Design the swinging arm that presses a robot's right drive wheel to the floor and carries its gearmotor. Coordinates are from the hall floor under the axle, x forward. The axle's hub is at (x, z) = (0, 75) and the pivot's hub at (-310, 90); both have 62 mm spigots and four M6 screws on a 77 mm circle. The gearmotor has a 50 mm pilot and four M6 screws on a 90 mm circle. It sits 183.4 mm behind the axle, 6° up, and must slide 3 mm to tension a belt. A spring pushes down with 1,545 N at x = -112, on a seat at z = 150 with an M6 stud, which puts 987 N on the wheel. A fixed 20 mm pin at (-118, 88) must limit the wheel to 10 mm up and down. The arm has the room between y = -336, where the axle hub's flange bears, and the belt pulley at y = -351. The wheel's tread runs from y = -282 to y = -327. 200 are needed yearly.

Everything lies in one plane, so the arm is a 12 mm plate of S235, laser-cut and zinc plated. The two hub seats are bored and the motor's slots milled in one set-up, because the wheel's alignment depends on them.

Strength is no issue. At the spring the moment is 987 N x 112 mm = 111 Nm, and a section 105 mm high, less the pin's slot, sees about 5 MPa. The wheel's middle runs 37.5 mm inside the plate's, so its load also twists the plate, with 987 N x 37.5 mm = 37 Nm. Beside the motor's pilot 54 mm of height are left, and there the twist gives 3 x 37,000 / (54 x 12²) = 14 MPa in shear, where S235 bears some 135 MPa before it yields. The thickness serves the hub seats, the sunk screw heads and the M6 thread in the upper edge.

The pulley runs 3 mm off the outer face. The heads of the axle hub's screws are therefore sunk 4 mm, which leaves 1 mm to the pulley. The motor's screws lie in sunk slots and are turned 11° so that a key reaches them past pulley and belt.

The pin's slot is 32.4 mm high. That gives 6.2 mm each way at the pin, and 6.2 x 310 / 192 = 10 mm at the wheel.

CAD program (FreeCAD, mm):

```python
"""Right rocker."""

import math
import FreeCAD as App
import Part
from FreeCAD import Vector

CLEARANCE = {3: 3.4, 4: 4.5, 5: 5.5, 6: 6.6, 8: 9, 10: 11, 12: 13.5, 14: 15.5, 16: 17.5}
PITCH = {3: 0.5, 4: 0.7, 5: 0.8, 6: 1, 8: 1.25, 10: 1.5, 12: 1.75, 14: 2, 16: 2}
COUNTERBORE = {3: 6.5, 4: 8, 6: 11, 8: 15}
PILOT_PLAY = 0.5
SEAM = 1
HTD8 = (8, 20, 1.55, 0.69, 3.2, 2.8, 1.4)
WHEEL_D = 150
AXLE_Z = WHEEL_D / 2
ROCKER_Y, ROCKER_SINK, ROCKER_SLOPE, ROCKER_SWING = (336, 348), 4, 6, 1.85  # the swing gives the wheel 10 up and 10 down
ROCKER_OUTLINE = [(48, 27, 40), (48, 123, 40), (-60, 123, 20), (-84, 150, 6), (-225, 150, 40), (-358, 138, 40), (-358, 45, 40), (-70, 45, 20), (-40, 27, 20)]
HUB_D = 62
HUB_CIRCLE = 77
WHEEL_TEETH, MOTOR_TEETH, WHEEL_BELT_TEETH = 36, 24, 76
PIVOT_AT = (-310, 90)
SPRING_X = -112
ROCKER_TOP = 150
ROCKER_STOP_AT, ROCKER_STOP = (-118, 88), (28, 36, 4, 20)  # diameter of its foot; diameter and thickness of its flange; diameter of its shank
MOTOR_CLOCK = 11  # the gearmotor is turned so that a key reaches its four screws past the pulley and the belt
BELT_TAKE_UP = 3  # the length that a slot gives for tensioning
WHEEL_SERVO = (80, 85, 95, 35, 50, 90, 6, 20, 39.5)
X, Y, Z = Vector(1, 0, 0), Vector(0, 1, 0), Vector(0, 0, 1)


def sin(degrees):
    return math.sin(math.radians(degrees))


def cos(degrees):
    return math.cos(math.radians(degrees))


def tan(degrees):
    return math.tan(math.radians(degrees))


def middle(span):
    return (span[0] + span[1]) / 2


def length(span):
    return span[1] - span[0]


def ring(centre, d, count, first=0):
    return [(centre[0] + d / 2 * cos(first + 360 * k / count), centre[1] + d / 2 * sin(first + 360 * k / count)) for k in range(count)]


def drill(points, d, depth):
    """Round holes from the outer face, at points (x, z)."""
    return [Part.makeCylinder(d / 2, depth, Vector(x, ROCKER_Y[1], z), -Y) for x, z in points]


def tap_blind(at, m, depth):
    """Thread down from at to depth, over a core hole that runs three pitches further."""
    core, floor = m - PITCH[m], depth + 3 * PITCH[m]
    tip = core / 2 / tan(59)
    return [
        Part.makeCylinder(m / 2, depth, at - Z * depth),
        Part.makeCylinder(core / 2, floor, at - Z * floor),
        Part.makeCone(0, core / 2, tip, at - Z * (floor + tip)),
    ]


def rounded(corners, y):
    """A face at y through corners (x, z, radius)."""
    arcs = []
    for k, (x, z, radius) in enumerate(corners):
        before, after = corners[k - 1], corners[(k + 1) % len(corners)]
        corner = Vector(x, y, z)
        u = (Vector(before[0], y, before[1]) - corner).normalize()
        v = (Vector(after[0], y, after[1]) - corner).normalize()
        half = u.getAngle(v) / 2
        inward = (u + v).normalize()
        reach = radius / math.tan(half)
        arcs.append((corner + u * reach, corner + inward * (radius / math.sin(half) - radius), corner + v * reach))
    edges = []
    for k, (start, mid, end) in enumerate(arcs):
        edges.append(Part.Arc(start, mid, end).toShape())
        edges.append(Part.LineSegment(end, arcs[(k + 1) % len(arcs)][0]).toShape())
    return Part.Face(Part.Wire(edges))


def counterbore(points, m, sink, depth):
    return drill(points, CLEARANCE[m], depth) + drill(points, COUNTERBORE[m], sink)


def oblong(at, size, depth, along=X, across=Z):
    """A window with round ends, from the outer face inward."""
    c = Vector(at[0], ROCKER_Y[1], at[1])
    r = size[1] / 2
    u, w = along * ((size[0] - size[1]) / 2), across * r
    outline = Part.Wire([
        Part.LineSegment(c - u + w, c + u + w).toShape(),
        Part.Arc(c + u + w, c + u + along * r, c + u - w).toShape(),
        Part.LineSegment(c + u - w, c - u - w).toShape(),
        Part.Arc(c - u - w, c - u - along * r, c - u + w).toShape(),
    ])
    return Part.Face(outline).extrude(Y * -depth)


def slots(points, width, depth):
    """Holes that are drawn out along x, for tensioning a belt."""
    return [oblong(at, (width + BELT_TAKE_UP, width), depth) for at in points]


def pitch_radius(belt, teeth):
    return belt[0] * teeth / (2 * math.pi)


def belt_centres(belt, teeth, first, second):
    """The distance at which an endless belt lies on two pulleys."""
    spare = belt[0] * (teeth - (first + second) / 2)
    step = pitch_radius(belt, first) - pitch_radius(belt, second)
    return (spare + math.sqrt(spare**2 - 8 * step**2)) / 4


WHEEL_CENTRES = belt_centres(HTD8, WHEEL_BELT_TEETH, WHEEL_TEETH, MOTOR_TEETH)
AXLE_AT = (0, AXLE_Z)
MOTOR_AT = (-WHEEL_CENTRES * cos(ROCKER_SLOPE), AXLE_Z + WHEEL_CENTRES * sin(ROCKER_SLOPE))
MOTOR_SCREWS = ring(MOTOR_AT, WHEEL_SERVO[5], 4, 45 + MOTOR_CLOCK)


def rocker_plate():
    thickness = length(ROCKER_Y)
    rocker = rounded(ROCKER_OUTLINE, ROCKER_Y[0]).extrude(Y * thickness)
    rocker = rocker.cut(drill([AXLE_AT, PIVOT_AT], HUB_D, thickness))
    rocker = rocker.cut(slots([MOTOR_AT], WHEEL_SERVO[4] + PILOT_PLAY, thickness))
    shank, travel = ROCKER_STOP[3], 2 * math.dist(ROCKER_STOP_AT, PIVOT_AT) * tan(ROCKER_SWING)
    rocker = rocker.cut(oblong(ROCKER_STOP_AT, (shank + travel, shank + SEAM), thickness, Z, X))
    rocker = rocker.cut(drill(ring(PIVOT_AT, HUB_CIRCLE, 4, 45), CLEARANCE[6], thickness))
    rocker = rocker.cut(counterbore(ring(AXLE_AT, HUB_CIRCLE, 4, 45), 6, ROCKER_SINK, thickness))
    return rocker.cut(tap_blind(Vector(SPRING_X, middle(ROCKER_Y), ROCKER_TOP), 6, 14))


def make_left_rocker():
    """Swings on its pivot, and carries the wheel's hub and the gearmotor, which slides back to tension the belt."""
    rocker = rocker_plate()
    rocker = rocker.cut(slots(MOTOR_SCREWS, CLEARANCE[6], length(ROCKER_Y)))
    return rocker.cut(slots(MOTOR_SCREWS, COUNTERBORE[6], ROCKER_SINK))


piece = make_left_rocker()

result = piece.mirror(Vector(0, 0, 0), Y)
Part.show(result)
```
